- 400 a year, for the port of a vacuum elbow that can be bolted up at any angle.
- This piece carries the port's knife edge on the end of the tube. A loose bolt ring turns round it and pulls it against the gasket.
- All depths are from the port face:
  - ring pocket: 120.6 mm across, with a flat shoulder at 14 mm whose bore is 102.4 mm;
  - tube: 101.6 mm outside, 95.6 mm bore, squared end at 11 mm, joined for good, vacuum tight and with no trapped gas;
  - knife edge to the CF100 standard: tip on 115.3 mm at 0.65 mm, flank 20° to the face, floor inside it at 1.2 mm.
- The ring also slides back along the tube. On a level leg it hangs cocked by about 4.3° and must come home by hand; that takes about 1.4 mm of radial guidance.
- The knife edge should stay within 0.1 mm of the pocket's centre.
- Worst load: 200 kN through the shoulder. Bakes reach 250 °C.

Centring sets the rim. At 120.45 mm in a 120.6 mm pocket it has 0.15 mm of play, so the edge is at most 0.075 mm off centre and the ring still turns.

The back lies 14 mm under the face, flat on the ring's shoulder. Its outer corner has a lead-in 2 mm deep radially, at 30° to the axis, to catch the cocked ring. The seat left runs from 102.4 to 116.45 mm, or 2,415 mm², so 200 kN bears at 83 MPa.

A 101.8 mm socket, 3 mm deep, takes the tube and squares it on its floor. The weld runs inside the bore, 11 mm under the face and well below the knife edge, and the gap outside it vents to air.

I turn the piece from 304 hollow bar, which saves boring the whole 95.6 mm core from solid. The outer flank runs out to the rim with no wall beyond it, so a plain turning pass finishes it. Both flanks are cut in one chucking.

The part in FreeCAD (millimetres):

```python
"""Insert."""

from math import radians, tan
import FreeCAD as App
import Part
from FreeCAD import Vector

TUBE_D = 101.6
WALL = 3
RECESS_D = 120.6  # centres the copper gasket
FLOOR_DEPTH = 1.2
KNIFE_D = 115.3
KNIFE_DEPTH = 0.65
KNIFE_ANGLE = 20  # outer flank to the face, inner flank to the axis
SETBACK = 11  # face to the tube's end
SOCKET_D = 101.8  # takes the tube's trued end
POCKET_DEPTH = 14  # face to the shoulder that bears on the insert
INSERT_PLAY = 0.15  # the pocket centres the knife edge as closely as the gasket
LEAD_IN = 2  # on the insert's back, picks up a ring that hangs cocked on the tube
LEAD_IN_ANGLE = 30  # to the axis
BORE_D = TUBE_D - 2 * WALL
INSERT_D = RECESS_D - INSERT_PLAY
LEAD_IN_L = LEAD_IN / tan(radians(LEAD_IN_ANGLE))
KNIFE_SLOPE = tan(radians(KNIFE_ANGLE))
FLOOR_D = KNIFE_D - 2 * (FLOOR_DEPTH - KNIFE_DEPTH) * KNIFE_SLOPE


def flank_depth(d):
    """Depth of the knife edge's outer flank under the face, at diameter d."""
    return KNIFE_DEPTH + (d - KNIFE_D) / 2 * KNIFE_SLOPE


def gasket_recess():
    """The room over the knife edge, under a face at z = 0."""
    profile = Part.makePolygon([
        Vector(0, 0, 0),
        Vector(0, 0, -FLOOR_DEPTH),
        Vector(FLOOR_D / 2, 0, -FLOOR_DEPTH),
        Vector(KNIFE_D / 2, 0, -KNIFE_DEPTH),
        Vector(RECESS_D / 2, 0, -flank_depth(RECESS_D)),
        Vector(RECESS_D / 2, 0, 0),
        Vector(0, 0, 0),
    ])
    return Part.Face(profile).revolve(Vector(0, 0, 0), Vector(0, 0, 1), 360)


# Carries the rotatable port's knife edge, inside the bolt ring
back = Vector(0, 0, -POCKET_DEPTH)
lead_in = Part.makeCone(INSERT_D / 2 - LEAD_IN, INSERT_D / 2, LEAD_IN_L, back)
knife_insert = Part.makeCylinder(INSERT_D / 2, POCKET_DEPTH - LEAD_IN_L, Vector(0, 0, LEAD_IN_L - POCKET_DEPTH))
knife_insert = knife_insert.fuse(lead_in).removeSplitter()
knife_insert = knife_insert.cut(gasket_recess())
knife_insert = knife_insert.cut(Part.makeCylinder(BORE_D / 2, POCKET_DEPTH, back))
knife_insert = knife_insert.cut(Part.makeCylinder(SOCKET_D / 2, POCKET_DEPTH - SETBACK, back))

result = knife_insert
Part.show(result)
```
